Technicians work a kiosk from a small touch panel and a stop button behind its front door. Both need a stand on the machine deck. Datum: deck surface, midway between two M4 nuts that are 85 mm apart, left to right.
1. Panel: 204 x 145 mm, 0.6 kg, centred 90 mm up. Four M4 threads in its back, 170 x 110 mm apart. Its back stands 18 mm in front of the nuts. Its cable leaves from the middle of the back with a plug under 30 mm.
2. Stop button: 22 mm body for plates up to 5 mm, with a 40 mm head; centred 130 mm to the right and 95 mm up. It is struck with 50 N.
3. Screws must be reachable from above and behind.
4. Dry, indoors, seen by staff only. 300 needed yearly.

An upright face and a foot: one sheet with one bend. I take 2 mm galvanised steel, cut by laser and folded, which needs no paint in a dry place that only staff see.

The face is 200 mm wide and 160 mm high, just behind the panel's outline. It has four 4.5 mm holes for the panel and a 30 mm hole for its plug. A side tab, 56 mm high, reaches 54 mm past the face and carries the button in a 22.3 mm hole, so one blank holds both. The button's 40 mm head clears the panel's edge by 8 mm.

The foot runs 26 mm to the rear, with its two 4.5 mm holes behind the face, where a key comes down freely.

A 50 N blow at 95 mm is 4.75 N m. Across the foot at its holes the modulus is 191 x 2² / 6 = 127 mm³, so 37 MPa. The blow lands off-centre; if half the width took it all, the stress would be about 75 MPa, still below yield.

The part in CadQuery (millimetres):

```python
"""Service bracket.

The origin lies on the deck at the back of the upright face, 16 mm in front of the brief's datum between the nuts.
x runs to the right, y to the rear and z up.
"""

import cadquery as cq

CLEAR = {3: 3.4, 4: 4.5, 5: 5.5, 6: 6.6, 8: 9}  # clearance holes by thread
FEEDER_PITCH = 85
SERVICE_HOLES = (170, 110)
STOP_BUTTON = (130, 95)

BRACKET_FEET = [(side * FEEDER_PITCH / 2, 16) for side in (-1, 1)]


def deck_bracket(width, high):
    """An angle of 2 mm sheet that stands on the deck, with its foot toward +y."""
    angle = (
        cq.Workplane("YZ")
        .moveTo(-2, high)
        .lineTo(-2, 4)
        .tangentArcPoint((2, 0), relative=False)
        .lineTo(26, 0)
        .lineTo(26, 2)
        .lineTo(2, 2)
        .tangentArcPoint((0, 4), relative=False)
        .lineTo(0, high)
        .close()
        .extrude(width / 2, both=True)
    )
    feet = cq.Workplane("XY").pushPoints(BRACKET_FEET).circle(CLEAR[4] / 2).extrude(2)
    return angle.cut(feet)


button_plate = (
    cq.Workplane("XZ")
    .center(STOP_BUTTON[0] - 16, STOP_BUTTON[1])
    .rect(80, 56)
    .extrude(2)
    .edges("|Y")
    .fillet(4)
)

bracket = (
    deck_bracket(200, 160)
    .union(button_plate)
    .cut(cq.Workplane("XZ").pushPoints([STOP_BUTTON]).circle(22.3 / 2).extrude(2))
    .cut(
        cq.Workplane("XZ", origin=(0, 0, 90))
        .rarray(*SERVICE_HOLES, 2, 2)
        .circle(CLEAR[4] / 2)
        .extrude(2)
    )
    .cut(cq.Workplane("XZ", origin=(0, 0, 90)).circle(30 / 2).extrude(2))
)

result = bracket
```
